Design the post that stands partway along each side of a metal printer's welded frame. It supports a corner of the table that carries the process unit. It also holds the 2 mm bulkhead that keeps metal dust from the electrics.

Measure from the centre of the post's foot, which stands on a base rail. All rails are mild steel tube, 30 x 30 x 3 mm. Two table rails meet the post, one at its front and one at its inner side, both centred 380 mm up. The bulkhead lies 15 mm behind the centre line. It has holes for M6 screws at 50, 300, 550 and 800 mm, driven from behind.

The hood's flanges leave 17 mm outside the centre line, and 848 mm of height.

Allow the whole machine's 240 kg on one post. We need 120 a year.

The bulkhead needs holding far above the table, so one tube runs past the table rails to 840 mm. It is sawn from the same 30 x 30 x 3 mm S235 as the rails, and so welds to them with flush faces.

Strength is no issue. At a screw hole about 280 mm² of steel is left: 240 x 9.81 / 280 = 8.4 MPa. The table rails load the post at a face, 15 mm off its centre line, and so bend it too. With a section modulus of about 2300 mm³ at the hole, that adds 240 x 9.81 x 15 / 2300 = 15.4 MPa. Together they make 24 MPa, a tenth of the 235 MPa at which S235 yields.

A 3 mm wall gives an M6 screw only three turns of thread, and a loose nut could not be held inside. The rear wall is therefore drilled 9 mm for rivet nuts at the four heights. Each hole is countersunk to 12 mm, so that the nut's head lies flush and the bulkhead flat. The holes are drilled in a jig, which keeps them in line with the sheet's.

They lie on the centre line, so the same post serves left and right. It is powder-coated with the welded frame.

CAD program (CadQuery, mm):

```python
"""Middle post."""

import cadquery as cq

RIVET_HOLE = {5: 7, 6: 9}
RIVET_HEAD = 1.5
BASE_Z = (72, 80)  # base plate
TUBE, TUBE_WALL = 30, 3  # square frame tube
SILL = BASE_Z[1] + TUBE
POST_TOP = 950
BULKHEAD_BOLT_D = 6
BULKHEAD_BOLT_Z = (160, 410, 660, 910)


def square_tube(length):
    outside = cq.Workplane("XY").rect(TUBE, TUBE).extrude(length).edges("|Z").fillet(TUBE_WALL + 1)
    bore = TUBE - 2 * TUBE_WALL
    inside = cq.Workplane("XY").rect(bore, bore).extrude(length).edges("|Z").fillet(1)
    return outside.cut(inside)


# Countersunk through a tube's wall, for rivet nuts.
rivet_hole = RIVET_HOLE[BULKHEAD_BOLT_D]
result = (
    square_tube(POST_TOP - SILL)
    .copyWorkplane(cq.Workplane("ZX", origin=(0, TUBE / 2, 0)))
    .pushPoints([(z - SILL, 0) for z in BULKHEAD_BOLT_Z])
    .cskHole(rivet_hole, rivet_hole + 2 * RIVET_HEAD, 90, depth=TUBE_WALL)
)
```
